The hub joins a delta robot's upper arm to its drive shaft, and strikes the end stops. Datum: shoulder axis and the arm's middle plane.

- Shaft: 1 in 10 cone, 39.2 across at 40 behind the plane, 35.1 at 1 in front; it ends at 2 in front. Key 10 wide, 3 proud. An M12 screw with a washer 45 across pulls with 50 kN.
- Arm: carbon tube 60 × 57, starting 58 from the axis, with a 3 mm locating pin at 72.
- Gear case: a flat face 42 behind the plane.
- Two rubber buffers, barrels 43 across at the ends and 62 in the middle, centred 2 behind the plane. One, 90 above the axis, faces outward 8 inboard of it and stops the arm at 40.5° above horizontal. The other, 90 inboard, faces down 8 below the axis and stops it at 107.5° below.
- Each takes 18 kN in a runaway, pressed in by 25; the arm then stands about 15° past that angle. Otherwise 190 N m.
- Low inertia; 450 a year.

Everything a blow touches is one piece of 6061-T6, so the buffers never strike the carbon tube. Two horns, 116 long, leave the hub at 49.5° above and 72.5° below the arm; at those angles each lies square on its buffer at its limit. They are 58 deep, which covers the whole 43 mm end of the buffer, and have 9 mm fillets at the root.

The cone bore ends in a floor 4 in front of the middle plane, 2 mm beyond the shaft's end, so the washer always pulls on the hub. About 12 mm of wall stands round the cone against its wedging. A 50 mm pocket gives access to the screw.

For the tube I leave a hollow spigot, 56.8 outside and 52 inside. It has 52 mm of bond length and a glue gap of 0.2 mm on diameter. Horns at odd angles rule out a lathe, so it is milled from both faces, then upright for the spigot; the keyway is broached.

The part in CadQuery (millimetres):

```python
"""Arm hub."""

import math
import cadquery as cq


def sin(angle):
    return math.sin(math.radians(angle))


def cos(angle):
    return math.cos(math.radians(angle))


ARM_RANGE = (-40, 107)  # degrees below horizontal
ARM_OFFSET = 42  # from the front face to the arm's middle
HUB_CONE = [((39.4 - z / 10) / 2, z - ARM_OFFSET) for z in (4.5, 46)]  # 1 in 10
KEY_SHAFT, KEY_W, KEY_H, KEY_LENGTH, KEY_SUNK = 37, 10, 8, 36, 5  # DIN 6885 A
ARM_D, ARM_BORE, ARM_START = 60, 57, 58
GLUE_GAP = 0.2  # on diameter; arms and rods cure in fixtures that hold their ends in line and at length
ARM_PIN = 72  # it clocks the hub to the tube
OVERTRAVEL = 0.5
HORN_FACES, HORN_LENGTH, HORN_TIP, HORN_KNEE, HORN_TOP, HORN_FILLET = (8, -8), 116, 10, 49, 20, 9  # the upper and the lower horn's face lie so far behind the axis
HUB_R, HUB_LOW, HUB_HIGH, HUB_FLOOR, HUB_POCKET, HUB_NECK = 32, -38, 32, 4, 50, 54
SPIGOT_END, SPIGOT_FLOOR, SPIGOT_BORE = 110, 50, 52
LEAD_IN = 0.5


def turned_by(angle, points):
    return [(x * cos(angle) - y * sin(angle), x * sin(angle) + y * cos(angle)) for x, y in points]


def at_height(y, start, end):
    """Point at height y on the line from start to end."""
    t = (y - start[1]) / (end[1] - start[1])
    return (start[0] + t * (end[0] - start[0]), y)


def horns():
    """Each horn's face lies square on its buffer just past the end of the range."""
    tip, upper_end, upper_start = turned_by(90 + ARM_RANGE[0] - OVERTRAVEL, [(HORN_LENGTH, HORN_FACES[0] - HORN_TIP), (HORN_LENGTH, HORN_FACES[0]), (0, HORN_FACES[0])])
    lower_start, lower_end = turned_by(180 + ARM_RANGE[1] + OVERTRAVEL, [(0, -HORN_FACES[1]), (HORN_LENGTH, -HORN_FACES[1])])
    outline = [
        (HUB_NECK, HORN_KNEE),
        tip,
        upper_end,
        at_height(HUB_R, upper_start, upper_end),
        (0, HUB_R),
        (0, -HUB_R),
        at_height(-HUB_R, lower_start, lower_end),
        lower_end,
        (HUB_NECK, lower_end[1]),
    ]
    return (
        cq.Workplane("XY", origin=(0, 0, HUB_LOW))
        .polyline(outline)
        .close()
        .extrude(HORN_TOP - HUB_LOW)
        .edges("|Z")
        .filter(lambda e: e.Center().x > 1 and abs(e.Center().y) < HORN_KNEE + 1)
        .fillet(HORN_FILLET)
        .edges("|Z")
        .filter(lambda e: math.hypot(e.Center().x, e.Center().y) > HORN_LENGTH)
        .fillet(3)
    )


body = (
    cq.Workplane("XY", origin=(0, 0, HUB_LOW))
    .moveTo(0, HUB_R)
    .threePointArc((-HUB_R, 0), (0, -HUB_R))
    .lineTo(HUB_NECK, -HUB_R)
    .lineTo(HUB_NECK, HUB_R)
    .close()
    .extrude(HUB_HIGH - HUB_LOW)
)

spigot_r = (ARM_BORE - GLUE_GAP) / 2
spigot = (
    cq.Workplane("XY")
    .polyline([
        (HUB_NECK, 0),
        (SPIGOT_END, 0),
        (SPIGOT_END, spigot_r - LEAD_IN),
        (SPIGOT_END - LEAD_IN, spigot_r),
        (ARM_START, spigot_r),
        (ARM_START, ARM_D / 2),
        (HUB_NECK, ARM_D / 2),
    ])
    .close()
    .revolve(360, (0, 0, 0), (1, 0, 0))
)

spigot_bore = (
    cq.Workplane("XY")
    .polyline([
        (SPIGOT_FLOOR, 0),
        (SPIGOT_END, 0),
        (SPIGOT_END, SPIGOT_BORE / 2 + LEAD_IN),
        (SPIGOT_END - LEAD_IN, SPIGOT_BORE / 2),
        (SPIGOT_FLOOR, SPIGOT_BORE / 2),
    ])
    .close()
    .revolve(360, (0, 0, 0), (1, 0, 0))
)

pocket = cq.Workplane("XY", origin=(0, 0, HUB_FLOOR)).circle(HUB_POCKET / 2).extrude(HUB_HIGH - HUB_FLOOR)

hub_bore = (
    cq.Workplane("XZ")
    .polyline([(0, HUB_LOW), (HUB_CONE[0][0] + LEAD_IN, HUB_LOW), *HUB_CONE, (0, HUB_FLOOR)])
    .close()
    .revolve(360, (0, 0, 0), (0, 1, 0))
)

keyway_top = KEY_SHAFT / 2 - KEY_SUNK + KEY_H + 0.3
keyway = cq.Workplane("XY").box(keyway_top, KEY_W, 4 * KEY_LENGTH, centered=(False, True, True))

pin_hole = cq.Workplane("XY", origin=(ARM_PIN, 0, -ARM_BORE / 2)).circle((3 - 0.02) / 2).extrude(5)

result = (
    body.union(horns())
    .union(spigot)
    .cut(spigot_bore)
    .cut(pocket)
    .cut(hub_bore)
    .cut(keyway)
    .cut(pin_hole)
)
```
